At the eave of a panelled roof, trims hang on the panels' lower edges. Between each two trims is the end of a roof bar. Your part is fixed to that end and keeps both trims, and so the panels, from sliding off.

Datum: the bar's end face, on its centreline, at its underside. The bar is 18 high and 40 wide at the foot, with an open port for a 5.5 mm tapping screw at height 12.5. The trims' outer faces are flush with the bar's end, and they stop 23 to each side of the centre. On one roof they stand from 0 to 18 high, on the other from 2 to 9, with a thin leg hanging lower.

If snow slides without friction, each panel pushes its trim with 0.18 kN, so each of the two trim ends here brings 90 N. Rain runs over it. There are 28 in each shelter, so 140,000 a year.

One screw in the middle has to hold two trims that push at the ends, so the clip must be stiff across its width.

It is 64 mm wide and laps each trim by 9. Each pushes with 90 N, about 22 mm outside the screw's head. On a flat plate, 23 high and 1 mm thick, that gives 90 x 22/3.85 = 514 MPa, and it would bend open. I fold the top edge back over the bar as a lip, 9 mm deep overall. The section modulus rises to about 22 mm³ and the stress falls to 90 MPa.

The lip passes 1.1 mm above the bar, so it never keeps the plate off the trims. The plate reaches 3 mm below the bar's underside, and the same clip fits both roofs' trims.

At this volume it is made in a progressive die from galvanised steel, then powder-coated. The hole is 6 mm, and the exposed corners are rounded to 2.

CAD program (OpenSCAD, mm):

```openscad
// Clip.

$fn = 96;

PLATE = 3;
THIN = 1;
TAPPER_HOLE = 6;
BAR_H = 18;
PORT_Z = 12.5;
CLIP_W = 64;
CLIP_LIP = 8;
CORNER_R = 2;

top = BAR_H + 1.1 + THIN;
bottom = -3;

eps = 0.01;

function arc(c, r, from, to, steps = $fn / 4) =
    [for (i = [0 : steps])
        let (a = from + (to - from) * i / steps)
        c + r * [cos(a), sin(a)]];

// Section of a folded sheet; the inner radius is one thickness
module section() {
    bend = [THIN, top - 2 * THIN];
    polygon(concat(
        [[CLIP_LIP, top]],
        arc(bend, 2 * THIN, 90, 180),
        [[-THIN, bottom], [0, bottom]],
        arc(bend, THIN, 180, 90),
        [[CLIP_LIP, top - THIN]]
    ));
}

// Waste outside a rounded corner, with the sharp corner at the origin
module corner_waste(r) {
    translate([-r, -r])
        difference() {
            square(r + eps);
            circle(r);
        }
}

module clip() {
    difference() {
        rotate([90, 0, 90])
            linear_extrude(CLIP_W, center = true)
                section();

        for (side = [0, 1])
            mirror([side, 0, 0]) {
                // Bottom corners of the wall
                translate([CLIP_W / 2, eps, bottom])
                    rotate([90, 0, 0])
                        linear_extrude(THIN + 2 * eps)
                            mirror([0, 1])
                                corner_waste(CORNER_R);

                // Front corners of the lip
                translate([CLIP_W / 2, CLIP_LIP, top - THIN - eps])
                    linear_extrude(THIN + 2 * eps)
                        corner_waste(CORNER_R);
            }
    }
}

module port() {
    translate([0, eps, PORT_Z])
        rotate([90, 0, 0])
            cylinder(h = PLATE + eps, d = TAPPER_HOLE);
}

difference() {
    clip();
    port();
}
```
